We need a bracket that ties the hem of a waiter robot's plastic skirt to its steel base plate. Six go round each robot, one of them upside down under a second steel plate with the same threads, so 600 a year.

Measure from the robot's vertical centre line and the top of the plate. The plate has two M4 threads at 239 mm radius, 14 mm apart across the radius. The skirt's inner face is at 262 mm radius. An M6 screw comes in radially from outside, 30 mm above the plate, through a sleeve, 9 mm outside with a 6.2 mm bore, whose inner end should bear on your part at 261.4 mm. Nobody can hold a nut behind it once the skirt is on.

Formed skirts vary by about a millimetre in radius. Allow for a 100 N shove taken radially at one screw. The floor is mopped, so expect damp.

The part joins a horizontal plate to a vertical skirt, so a plain angle does it: 4 mm mild steel, laser-cut, tapped, folded once and zinc plated against the damp.

The upright's outer face stands at 261.4 mm, where the sleeve lands. An M6 thread, drilled 5 mm, is cut straight in the 4 mm upright 30 mm up, so the screw needs no spanner inside. The upright is 42 mm high, which leaves metal above the hole.

A clinch nut would fail the sleeve. It needs an 8.7 mm hole, and its short shank does not reach the outer face, so the 9 mm sleeve would land on a rim 0.15 mm wide, about 4.2 mm². At 1 kN of screw tension that is 240 MPa, past yield: the sleeve would sink in and the screw would squeeze the plastic. Round the M6 thread the sleeve has a seat 1.4 mm wide, about 33 mm², and the same tension presses on it with only 30 MPa.

The foot has two slots for the M4 screws. They are 4.5 mm wide with 3 mm between end centres, and run along the radius, so the bracket can be set to each skirt before it is tightened.

The shove bends the foot most at the slots, where 19 mm of the 28 mm width is left. 100 N x 28 mm over 51 mm³ gives 55 MPa, far below the steel's 235 MPa yield.

The part in build123d (millimetres):

```python
"""Skirt bracket. The slots set it to the skirt."""

from itertools import pairwise
from build123d import *

PLATE_T = 4
BRACKET_W = 28
BRACKET_R = 261.4
BRACKET_TOE = 230
BRACKET_H = 42
BRACKET_SCREW_R, BRACKET_SCREW_PITCH, BRACKET_SET, BRACKET_HOLE_H = 239, 14, 3, 30
CLEAR = {3: 3.4, 3.5: 4, 4: 4.5, 5: 5.5, 6: 6.6}  # clearance holes
SIDES = (1, -1)
LEFT = (1, 0, 0)


def facing(point, way, across=None):
    """The place at point whose z runs along way."""
    return Plane(origin=point, z_dir=way, x_dir=across).location


def bore(places, d, depth=24):
    """Round holes along the z of each place, centred on it."""
    with Locations(*places):
        Cylinder(d / 2, depth, mode=Mode.SUBTRACT)


def strip(plane, t, *corners):
    """The section of a sheet folded square at corners, which lie on its middle line; the inside radius is one thickness."""
    points = [Vector(c) for c in corners]
    ways = [(b - a).normalized() for a, b in pairwise(points)]
    lefts = [Vector(-w.Y, w.X) for w in ways]
    shifts = [lefts[0], *(a + b for a, b in pairwise(lefts)), lefts[-1]]
    faces = {s: [p + shift * (s * t / 2) for p, shift in zip(points, shifts)] for s in SIDES}
    with BuildSketch(plane) as section:
        with BuildLine():
            Polyline(*faces[1], *faces[-1][::-1], close=True)
        make_face()
        for s in SIDES:
            for corner, (a, b) in zip(faces[s][1:], pairwise(ways)):
                fillet(section.vertices().sort_by_distance(corner)[0], t if s * a.cross(b).Z > 0 else 2 * t)
    return section.sketch


TAP_DRILL = {6: 5}  # holes to be tapped; the thread isn't drawn

leg = BRACKET_R - PLATE_T / 2
with BuildPart() as bracket:
    extrude(strip(Plane.XZ, PLATE_T, (BRACKET_TOE, PLATE_T / 2), (leg, PLATE_T / 2), (leg, BRACKET_H)), BRACKET_W / 2, both=True)
    with BuildSketch():
        with Locations(*((BRACKET_SCREW_R, s * BRACKET_SCREW_PITCH / 2) for s in SIDES)):
            SlotCenterToCenter(BRACKET_SET, CLEAR[4])
    extrude(amount=PLATE_T, mode=Mode.SUBTRACT)
    bore([facing((leg, 0, BRACKET_HOLE_H), LEFT)], TAP_DRILL[6])  # M6 through the upright; the sleeve bears round it

result = bracket.part
```
